This plate sits on the magnet of a balance's force coil and spreads the flux outward through the coil into a steel pot. One per balance, 20,000 a year.

Take the magnet's top face and axis as datum. The magnet is a samarium-cobalt ring, ground to 24 mm outside, with a 9 mm bore. The coil's former surrounds the plate with an inside diameter of 27 mm. The winding on it is 6 mm high and centred 2 mm above the datum. The pot's bore is 32.4 mm and its rim is 4 mm above the datum.

Former and coil hang from a lever and move 0.2 mm up and down; they must not touch the plate. The force per ampere must stay the same over that movement. The screw that holds the former hangs down on the axis. Its head is 5.6 mm across and reaches to 3.7 mm above the datum.

The plate works in dry indoor air at 10 to 30 °C.

The plate must carry flux from the magnet's face to its own rim, close to the coil and concentric with it. Free-cutting steel does this well enough and turns cheaply from bar; 5 µm of nickel keeps rust out of the gap.

The outside is 26 mm, which leaves 0.5 mm to the former all round. A shallow recess underneath, 24.1 mm across and 0.5 mm deep, fits over the ground magnet, so the plate centres itself when it is bonded on.

Above the magnet it is 4 mm thick and ends level with the pot's rim. With its lip the rim is 4.5 mm high. The 6 mm winding stands out beyond it by 0.5 mm below and 1 mm above, so a movement of 0.2 mm leaves the same length of wire in the main field.

The 9 mm bore matches the magnet's. It is needed because the former's screw dips 0.3 mm below the plate's top; there is 1.7 mm of room round its head.

CAD program (FreeCAD, mm):

```python
"""Pole plate."""

import FreeCAD as App
import Part
from FreeCAD import Vector

MAGNET_D = 24
POLE_D = 26
POLE_H = 4
POLE_BORE = 9
PILOT_H = 0.5
PILOT_R = MAGNET_D / 2 + 0.05

base = Vector(0, 0, -PILOT_H)
pole = Part.makeCylinder(POLE_D / 2, POLE_H + PILOT_H, base)
pilot = Part.makeCylinder(PILOT_R, PILOT_H, base)
bore = Part.makeCylinder(POLE_BORE / 2, POLE_H + PILOT_H, base)

result = pole.cut(pilot).cut(bore)
Part.show(result)
```
